Design the rocking front axle bar of a 95 kg robot, 60 a year. It tilts 2.8° each way in a wet, drained tunnel.

Datum: pivot centre; y along the bar.
- Pivot: two flanged bushes, 22 mm outside, 13 mm deep in the bar, flanges 3 mm thick. The tunnel walls are 46.2 mm apart.
- Wheels: a 20 mm stub enters each end on the pivot's height, from y 226 to 182. It has an M6 cross thread at y 205, reached from above. A spacer bears on the bar's end at y 226.
- Slide pads, 3 mm thick, on both long faces: M3 screws at y ±157 and ±175.
- Buffers, 20 mm across, at y ±165, tops 23.5 mm below the pivot.
- Side windows at y ±190 leave 29 mm above and below; the lid is 32 mm above.

Each wheel, at y ±268, can carry 470 N.

Everything meets this bar on straight faces, so it starts as 50 × 30 mm flat bar sawn to 452 mm. Both long faces are then milled to a width of 40 mm, +0/−0.1: extruded bar can run a few tenths of a millimetre over, and the tunnel has only 0.2 mm to spare. The rest is drilling, reaming and tapping in a jig. Anodised 6061 stands the wet.

The width is 40 mm: with 3 mm of flange or pad on each side it leaves 0.1 mm to each wall. The height is 30 mm, which leaves 4 mm above and below the 22 mm bush bore. That is the weakest section. With both wheels loaded it sees 470 × 268 = 126 N m on 3,630 mm³, about 35 MPa before the hole's stress rise.

The underside sits 8.5 mm above the buffers, which gives the 2.8° of tilt. At the side windows the bar still clears the edges.

The end bores are 50 mm deep, 6 more than the stubs, so the spacers set their position and not the hole's bottom. A 6.6 mm hole from above lets each M6 screw reach its stub.

The model, in CadQuery:

```python
"""Beam. Drawn about its pivot."""

import cadquery as cq

BEAM_W, BEAM_H, BEAM_HALF, BEAM_PIN_Y, STUB_D, STUB_IN = 40, 30, 226, 205, 20, 44
BUSH_D = 22
SLIDE_Y = 166
SLIDE_SCREWS = [(-9, 0), (9, 0)]
SIDES = (-1, 1)
CLEAR = {2.5: 2.9, 3: 3.4, 4: 4.5, 5: 5.5, 6: 6.6}  # ISO 273 medium


def holes(plane, spots, d, depth):
    return cq.Workplane(plane).pushPoints(spots).circle(d / 2).extrude(-depth)


beam = cq.Workplane("XY").box(BEAM_W, 2 * BEAM_HALF, BEAM_H)
beam = beam.cut(holes(cq.Plane.named("YZ", (BEAM_W / 2, 0, 0)), [(0, 0)], BUSH_D, BEAM_W))
for side in SIDES:
    end_face = cq.Plane((0, side * BEAM_HALF, 0), (1, 0, 0), (0, side, 0))
    top_face = cq.Plane.named("XY", (0, 0, BEAM_H / 2))
    side_face = cq.Plane((side * BEAM_W / 2, 0, 0), (0, 1, 0), (side, 0, 0))
    screws = [(end * SLIDE_Y + u, v) for end in SIDES for u, v in SLIDE_SCREWS]
    beam = (
        beam.cut(holes(end_face, [(0, 0)], STUB_D, STUB_IN + 6))
        .cut(holes(top_face, [(0, side * BEAM_PIN_Y)], CLEAR[6], BEAM_H / 2))
        .cut(holes(side_face, screws, 3, 10))
    )

result = beam
```
